In a tank's safety valve, one threaded piece sets the spring's preload and guides the poppet. Heights are from the valve body's top face.

The body is tapped M10 x 0.75, with full thread down to 4.7 mm below that face. At the nominal setting your underside lies 3.5 mm below it. The spring, 8.6 mm outside and 6.6 mm inside, pushes up there with 21.4 N. The poppet's 3.9 mm stem slides through you, and its 5.8 mm shoulder must land on your underside at full lift.

A lock nut 2 mm thick sits on the body's face. The tester turns the piece with a small spanner while air pressure is on, then holds it still as he tightens the nut. A dust cap leaves 5 mm of height above the face. The yearly number is 5,000.

Length follows from the stack: 3.5 mm in the body, 2 mm through the lock nut and 2 mm for a spanner, 7.5 mm in all. It ends 4 mm above the body, 1 mm under the dust cap's roof.

The top 2 mm has two flats 7 mm apart. They start just where the nut ends, so the tester can hold the setting while he locks it.

The fine M10 x 0.75 thread suits the job. One turn changes the spring force by 0.75 mm of its travel, and 3.5 mm of depth still holds about four pitches against the shut valve's spring load of only 21.4 N.

A 4.0 mm hole guides the stem with 0.1 mm of play. Round it, the flat underside is wide enough for the spring and for the poppet's shoulder, even after the 0.5 mm chamfers. I turn it from free-cutting brass C360 and mill the flats.

The model, in FreeCAD:

```python
"""Adjuster. z = 0 is its underside, 3.5 mm below the valve body's top face at the nominal setting; z points up, out of the body."""

import FreeCAD as App
import Part
from FreeCAD import Vector

BREAK = 0.5  # chamfer on turned edges
STEM_PLAY = 0.1
SV_THREAD_D = 10
POPPET_STEM_D = 3.9
ADJUSTER_LENGTH = 7.5
ADJUSTER_FLATS = 7
ADJUSTER_HEAD = 2

adjuster = Part.makeCylinder(SV_THREAD_D / 2, ADJUSTER_LENGTH)
rims = [e for e in adjuster.Edges if isinstance(e.Curve, Part.Circle)]
adjuster = adjuster.makeChamfer(BREAK, rims)
adjuster = adjuster.cut(
    Part.makeCylinder((POPPET_STEM_D + STEM_PLAY) / 2, ADJUSTER_LENGTH)
)

# flats for a spanner
flats = [
    Part.makeBox(
        SV_THREAD_D,
        SV_THREAD_D,
        ADJUSTER_HEAD,
        Vector(-SV_THREAD_D / 2, y, ADJUSTER_LENGTH - ADJUSTER_HEAD),
    )
    for y in (ADJUSTER_FLATS / 2, -ADJUSTER_FLATS / 2 - SV_THREAD_D)
]

result = adjuster.cut(flats)
Part.show(result)
```
